- Keeps the front seam between a robot's two side shells flush. M4 screws in the shells' flanks, at z = 460 and 680, keep it closed.
- Datum: robot's axis at floor level, x forward.
- Frame: two round plates of radius 186. The lower one's underside is at z = 503.9, the upper one's top face at z = 869.4. Both have M4 threads at (178, ±7).
- Shells: each has three hooks, at z = 530, 650 and 770, that slide on sideways from its own side. Their slots are 5.16 mm wide, from x = 200.0 to 205.2, and reach 15.5 mm from the seam.
- The shells' inner face is round about the robot's axis; its radius is least at the waist, 207.
- Someone shoves the seam with 100 N.
- 3,000 a year; the shells come off for service.

The hooks' slots fix the thickness: 4.76 mm plate leaves 0.2 mm on each face, enough to slide and too little to show a step at the seam. The rail is 28 mm wide, so each edge stands 14 mm from the seam and stops 1.5 mm short of the slot's end. Both shells can then close up fully.

It is a plain C, bent twice from S235. The feet grip the frame from outside, one under the lower plate and one on top of the upper, so their screws can be reached from below and above. The front face at x = 205 leaves 2 mm to the shell at the waist, and 1.5 mm at the rail's edges, where the shell curves back.

Between the plates it spans 366 mm. A 100 N shove at the middle gives 9.1 N m; with 106 mm³ that is 86 MPa, and it bends 2 mm and springs back. The rail needs no screw through the shells at the seam. It doesn't hold them together sideways: the flank screws do that, and with the shells' screws out they slide off.

CAD program (CadQuery, mm):

```python
"""Seam rail."""

import cadquery as cq

SIDES = (1, -1)


def both_sides(*points):
    return [(x, side * y) for x, y in points for side in SIDES]


PLATE = 4.76
HEAVY = 6.35
CLEAR = {3: 3.4, 4: 4.5, 5: 5.5, 6: 6.6}  # ISO 273 clearance holes
SEAM_RAIL_X = 205
RAIL_W = 28
CHASSIS_Z = 85
PILLAR_L, SPACER_L, SHORT_POST, LONG_POST = 123, 108, 172, 356
CHASSIS_TOP = CHASSIS_Z + HEAVY
DECK_Z = CHASSIS_TOP + PILLAR_L
DECK_TOP = DECK_Z + PLATE
LOW_Z = DECK_TOP + SPACER_L
LOW_TOP = LOW_Z + PLATE
MID_Z = LOW_TOP + SHORT_POST
MID_TOP = MID_Z + PLATE
HEAD_Z = MID_TOP + LONG_POST
HEAD_TOP = HEAD_Z + PLATE
SEAM_RAIL_SCREWS = both_sides((178, 7))


def block(x0, x1, z0, z1, r):
    """A block as wide as the rail, with its two upright-side corners at x1 rounded."""
    return (
        cq.Workplane("XY", origin=(x0, 0, z0))
        .box(x1 - x0, RAIL_W, z1 - z0, centered=(False, True, False))
        .edges("|Y and >X")
        .fillet(r)
    )


def holes(points, d, z0=-50, z1=1000):
    """Upright holes through points (x, y)."""
    return cq.Workplane("XY", origin=(0, 0, z0)).pushPoints(points).circle(d / 2).extrude(z1 - z0)


toe = SEAM_RAIL_SCREWS[0][0] - 7
rail = (  # both shells hook over it
    block(toe, SEAM_RAIL_X, MID_Z - PLATE, HEAD_TOP + PLATE, 2 * PLATE)
    .cut(block(toe, SEAM_RAIL_X - PLATE, MID_Z, HEAD_TOP, PLATE))
    .edges("|Z and <X")
    .fillet(3)
    .cut(holes(SEAM_RAIL_SCREWS, CLEAR[4]))
)

result = rail
```
